Nine leads, 5 to 10 mm thick and 68 mm wide side by side, run forward along each side of a beach robot to its control box. They need something to lie on and be tied to.

It hangs on the inner face of a 25 mm square steel rail. Measure inward from that face, down from the rail's top, and forward from the rail's rear end. The leads arrive from the rear and from below, and leave forward about 720 mm along. Two M6 panel screws lie deep below, 32.5 mm inward, at 206 and 366 mm; a long key must reach them from above. A motor swings underneath between about 420 and 720 mm, and rises to 18 mm below the rail's top.

The load is only the leads, a few kilograms, but the robot shakes. Salt air. Two per robot: 120 a year.

A flat strip is enough. It is laser cut from 2.5 mm S235 and welded along its outer edge to the rail, so it needs no brackets. Bare, it would rust in the salt air, so it is painted together with the rail after welding.

It reaches 90.5 mm inward, which takes all nine leads in one layer with room between them, and runs 580 mm along the rail. I keep it flat, without a turned-down lip. With its top 4 mm below the rail's, the underside is at 6.5 mm, and the swinging motor clears it by about 12 mm.

Twelve slots, 14 × 6 mm, in three rows let cable ties hold each group of leads against the shaking. Two 14 mm holes stand over the panel screws and pass both the key and the 10 mm screw head. The two free corners are rounded to 10 mm so that they don't cut a lead. That alone isn't enough: the leads also lie across the straight edges at both ends, which the laser leaves sharp, and the robot shakes. So every edge of the strip, its slots and its holes is rounded to 0.5 mm, above and below, before the strip is welded on.

The model, in FreeCAD:

```python
"""Shelf."""

import FreeCAD as App
import Part
from FreeCAD import Vector

SKIN = 2.5
SILL_SCREW_X, TOP_SCREW_X = 586, 631
DOOR_SILL_Y = (1045, 1410, 1570)
LIGHT_TUBE = 25
SHELF_X = 528
SHELF_Y = (1060, 1640)
BEAM_HALF = TOP_SCREW_X - LIGHT_TUBE / 2
EDGE = 0.5  # rounds all edges, since the leads lie across them


def make_slot(x, y, length, width):
    """A slot along y through the sheet, centred on x, y; the length is overall."""
    r = width / 2
    h = length / 2 - r
    z = -SKIN / 2
    a, b = Vector(x + r, y - h, z), Vector(x + r, y + h, z)
    c, d = Vector(x - r, y + h, z), Vector(x - r, y - h, z)
    wire = Part.Wire([
        Part.LineSegment(a, b).toShape(),
        Part.Arc(b, Vector(x, y + h + r, z), c).toShape(),
        Part.LineSegment(c, d).toShape(),
        Part.Arc(d, Vector(x, y - h - r, z), a).toShape(),
    ])
    return Part.Face(wire).extrude(Vector(0, 0, SKIN))


def make_shelf():
    """The rear leads lie on it and are tied through its slots; a long key reaches the panel screws by the holes.
    x runs outward and y to the rear, from the robot's origin: the rail's inner face is at x = 618.5 and its rear end at y = 1776.5.
    z = 0 is the middle of the sheet, 5.25 below the rail's top."""
    shelf = Part.makeBox(BEAM_HALF - SHELF_X, SHELF_Y[1] - SHELF_Y[0], SKIN, Vector(SHELF_X, SHELF_Y[0], -SKIN / 2))
    corners = [e for e in shelf.Edges if abs(e.CenterOfMass.z) < 1e-6 and abs(e.CenterOfMass.x - SHELF_X) < 1e-6]
    shelf = shelf.makeFillet(10, corners)

    openings = [Part.makeCylinder(14 / 2, SKIN, Vector(SILL_SCREW_X, y, -SKIN / 2)) for y in DOOR_SILL_Y[1:]]
    mid_x, mid_y = (SHELF_X + BEAM_HALF) / 2, sum(SHELF_Y) / 2
    for i in range(3):
        for j in range(4):
            openings.append(make_slot(mid_x + (i - 1) * 32, mid_y + (j - 1.5) * 170, 14, 6))
    shelf = shelf.cut(openings)

    for z in (-SKIN / 2, SKIN / 2):  # below and above
        shelf = shelf.makeFillet(EDGE, [e for e in shelf.Edges if abs(e.CenterOfMass.z - z) < 1e-6])
    return shelf


result = make_shelf()
Part.show(result)
```
